This is the floor of a cabinet that holds chemical bottles and an exhaust line; it rests on two side rails 660 mm apart, is slid in from the side between posts 610 apart, may be 760 wide, and is needed 40 times a year. From its middle (x right, y rearward), M6 screws hold it to the rails at x ±355, y -250, 0 and 250, and screws from below pass through it and a drip pan into the stands of bottles and exhaust: M6 at (±45, -157), (±59.5, -81.7) and (126.5, 1.1), and shoulder screws of 6 at (-102.5, -62.9) and (-102.5, -4.9). Two cable bars stand on it with M5 screws at (-75, 58) and (-75, 84), and a lift's guide rod with an M8 screw at (151.4, 278.6), whose foot must shift 2.5 each way in assembly; the middle bears an estimated 100 N.

A floor that hangs free over 660 needs stiffness more than strength. I fold it from 2 mm 304 sheet, which stands up to spills and cleaning, with a rim 15 high along the front and rear edges.

As a beam between the rails it has a second moment of about 3,900 mm⁴, so 100 N shared across its depth bends it by 100 × 660³ / (48 × 193,000 × 3,900) = 0.8 mm. But the rims are 608 apart, and a load at the middle also dips the sheet between them. As a plate held up along its four edges, with a bending stiffness of 193,000 × 2³ / (12 × 0.91) = 141,000 N·mm, it gives 0.0125 × 100 × 608² / 141,000 = 3.3 mm. So the middle sags up to about 4 mm, less what the drip pan screwed on there takes. A flat sheet, with 405 mm⁴, would sag almost 8, so the rims about halve the sag.

The side edges stay flat, as they lie on the rails and take the six screws. The tray is 608 deep, which leaves 1 to the posts at front and rear as it slides in, and 756 wide.

Holes of 6.6 take the M6 and shoulder screws, and holes of 5.5 the cable bars'. The guide rod's hole is 13, so its M8 screw can move 2.5 any way before it is tightened.

The model, in CadQuery:

```python
"""Floor tray."""

import math

import cadquery as cq

SIDES = (-1, 1)
CLEAR = {3: 3.4, 4: 4.5, 5: 5.5, 6: 6.6, 8: 9}  # clearance holes
HALF = 380  # half the centre cabinet's width and depth
TUBE = 50
FRAME_Y = 355
POST_X = HALF - TUBE / 2
SIDE_RAIL = 2 * (FRAME_Y - TUBE)
SIDE_HOLES = (-250, 0, 250)
SHEET = 2  # inside bend radius: one thickness
FLOOR_RIM = 15
FEED_R = 131
FEED_ANGLES = (195, 243, 297, 345)
COLUMN_XY = 215
ARM_ANGLE = 45
GUIDE_FOOT_HOLE = 13
YOKE_ARM = 90
HOT_SOURCE_TURN = -90  # degrees; turns the pair of stands that take the shoulder screws
BLOCK_STAND = (29, 24)
CRADLE_POST = 35
SADDLE_T = 20
SADDLE_Y = -137
SADDLE_HOLES = 90
BAR_THREAD = 5
LOOM_BAR_X = -75
LOOM_BAR_Y = (58, 84)


def turned(x, y, angle):
    """The point (x, y) turned about the origin."""
    a = math.radians(angle)
    return x * math.cos(a) - y * math.sin(a), x * math.sin(a) + y * math.cos(a)


def shifted(point, by):
    return point[0] + by[0], point[1] + by[1]


FLOOR_SCREWS = [(i * POST_X, y) for i in SIDES for y in SIDE_HOLES]
GUIDE_ROD_SCREW = shifted((COLUMN_XY, COLUMN_XY), turned(0, YOKE_ARM, ARM_ANGLE))
SOURCES = [turned(FEED_R, 0, angle) for angle in FEED_ANGLES]
SOURCE_STANDS = [shifted(SOURCES[0], turned(i * BLOCK_STAND[0], BLOCK_STAND[1], HOT_SOURCE_TURN)) for i in SIDES]
BOTTLE_STANDS = [shifted(source, (0, CRADLE_POST)) for source in SOURCES[1:]]
SADDLE_FEET = [(i * SADDLE_HOLES / 2, SADDLE_Y - SADDLE_T) for i in SIDES]
PAN_COLLARS = [*SADDLE_FEET, *SOURCE_STANDS, *BOTTLE_STANDS]
BAR_FLOOR_SCREWS = [(LOOM_BAR_X, y) for y in LOOM_BAR_Y]

WIDTH, HEIGHT = 2 * HALF - 4, SIDE_RAIL - 2

# the space between the two flanges, open at the top and at both ends
inside = (
    cq.Workplane("XY", origin=(0, 0, SHEET))
    .box(WIDTH + 10, HEIGHT - 2 * SHEET, FLOOR_RIM, centered=(True, True, False))
    .edges("|X and <Z")
    .fillet(SHEET)
)

tray = (
    cq.Workplane("XY")
    .box(WIDTH, HEIGHT, FLOOR_RIM, centered=(True, True, False))
    .edges("|X and <Z")
    .fillet(2 * SHEET)
    .cut(inside)
)

for d, spots in (
    (CLEAR[6], FLOOR_SCREWS + PAN_COLLARS),
    (GUIDE_FOOT_HOLE, [GUIDE_ROD_SCREW]),
    (CLEAR[BAR_THREAD], BAR_FLOOR_SCREWS),
):
    tray = tray.cut(cq.Workplane("XY").pushPoints(spots).circle(d / 2).extrude(SHEET))

result = tray
```
